A tracked robot has one gearmotor a side. This shaft carries the middle wheel and passes the motor's torque to it and to two chain sprockets.

Positions are distances in mm from the robot's middle plane:
- gearmotor with a 20 mm keyed hollow shaft, from 18 to 96; its twin mirrors it, and either must come off with the other in place
- 6204 bearings at 104 to 118 and 187.6 to 201.6
- two keyed sprockets, 20 mm bore, 28 long, from 124.8 and 152.8
- keyed wheel hub, 20 mm bore, from 236.4 to 312; the wheel's middle is at 273
- loose sleeves, 25 mm outside, fill the gaps from the first bearing outward

All keyways are 6 mm wide and in line. Everything slides on by hand, and one M8 screw at the outer end clamps the stack through a washer, 38 mm across and 3 mm thick, that bears on the hub's face. Peak torque is 80 N m, and the wheel may carry 480 N. Mud and water reach the outer end. 200 a year.

The stack needs one fixed shoulder, so a 25 mm collar stands at 98 to 104, behind the first bearing. The rest of the stack slides on from outside. The shaft ends at 310, 2 mm inside the hub's face, so the M8 screw clamps the stack and not the shaft.

On the inside it ends at 64. That gives the gearmotor 32 mm of engagement, less than the 36 mm between the two motors, so one can be drawn off.

It is turned from C45, with four milled key seats: 28 mm long for the motor, 22 for each sprocket and 50 for the hub. At 80 N m the motor's key carries 8 kN on 22 × 2.5 mm, 145 MPa. Bending at the outer bearing is 480 N × 78 mm, or 48 MPa on 20 mm.

The diameter is 19.97 mm, which leaves room for 5 µm of zinc and still slides through the bearings. Corners are chamfered 0.5 mm as lead-ins.

The model, in CadQuery:

```python
"""Drive axle."""

import cadquery as cq

BEARINGS = {"6204": (20, 28.6, 47, 14), "6004": (20, 27, 42, 12), "6002": (15, 20.4, 32, 9), "6802": (15, 17.9, 24, 5), "6201": (12, 18.3, 32, 10)}
LEAD_IN = 0.5
KEY_DEPTH = {3: (1.8, 1.4), 5: (3, 2.3), 6: (3.5, 2.8)}  # DIN 6885: in the shaft, in the hub
HUB_END_Y = 312
HULL_WIDTH = 420
WALL_T = 4
SIDE_Y = HULL_WIDTH / 2 - WALL_T  # inside of a side wall
INNER_Y = 96  # inner bearing walls
AXLE_D = 20
SPACER_D = 25
HOUSING_LENGTH = 18
AXLE_FIT = 0.03
SPROCKET_LENGTH = 28
BEARING_FLOAT = 0.4  # the second bearing of a shaft stands so far off its shoulder, and takes up the plates' tolerances
STACK_Y0, STACK_Y1 = INNER_Y + WALL_T + HOUSING_LENGTH, SIDE_Y - HOUSING_LENGTH - BEARING_FLOAT  # between the two bearings
SHORT_SPACER = (STACK_Y1 - STACK_Y0) / 2 - SPROCKET_LENGTH
LONG_SPACER = SHORT_SPACER + SPROCKET_LENGTH
SPROCKET_Y = (STACK_Y0 + SHORT_SPACER, STACK_Y0 + LONG_SPACER)
COLLAR_Y = STACK_Y0 - BEARINGS["6204"][3]
SPROCKET_KEY, HUB_KEY, HUB_KEY_Y = 22, 50, 273
DRIVE_KEY, DRIVE_KEY_Y, DRIVE_STUB_Y = 28, 80, 64  # one gearmotor slides off its stub with the other in place


def turned(d, z0, z1):
    """A cylinder along z with lead-ins at both ends."""
    return (
        cq.Workplane("XY", origin=(0, 0, z0))
        .circle(d / 2)
        .extrude(z1 - z0)
        .faces("<Z or >Z")
        .edges()
        .chamfer(LEAD_IN)
    )


def key_seat(shaft, width, length, z):
    """The cutter of a DIN 6885 seat on the +x side of a shaft along z."""
    return (
        cq.Workplane("YZ", origin=(shaft / 2 - KEY_DEPTH[width][0], 0, z))
        .slot2D(length, width, 90)
        .extrude(width)
    )


def axle(stub):
    """A half axle with its collar, the seats of the sprocket and hub keys, and the end thread."""
    collar, end = COLLAR_Y - 6, HUB_END_Y - 2
    body = (
        turned(AXLE_D - AXLE_FIT, stub, end)
        .union(turned(SPACER_D, collar, COLLAR_Y))
        .faces(">Z")
        .workplane(origin=(0, 0, end))
        .hole(8, 24)
    )
    for y in SPROCKET_Y:
        body = body.cut(key_seat(AXLE_D, 6, SPROCKET_KEY, y + SPROCKET_LENGTH / 2))
    return body.cut(key_seat(AXLE_D, 6, HUB_KEY, HUB_KEY_Y))


def make_drive_axle():
    return axle(DRIVE_STUB_Y).cut(key_seat(AXLE_D, 6, DRIVE_KEY, DRIVE_KEY_Y))


result = make_drive_axle()
```
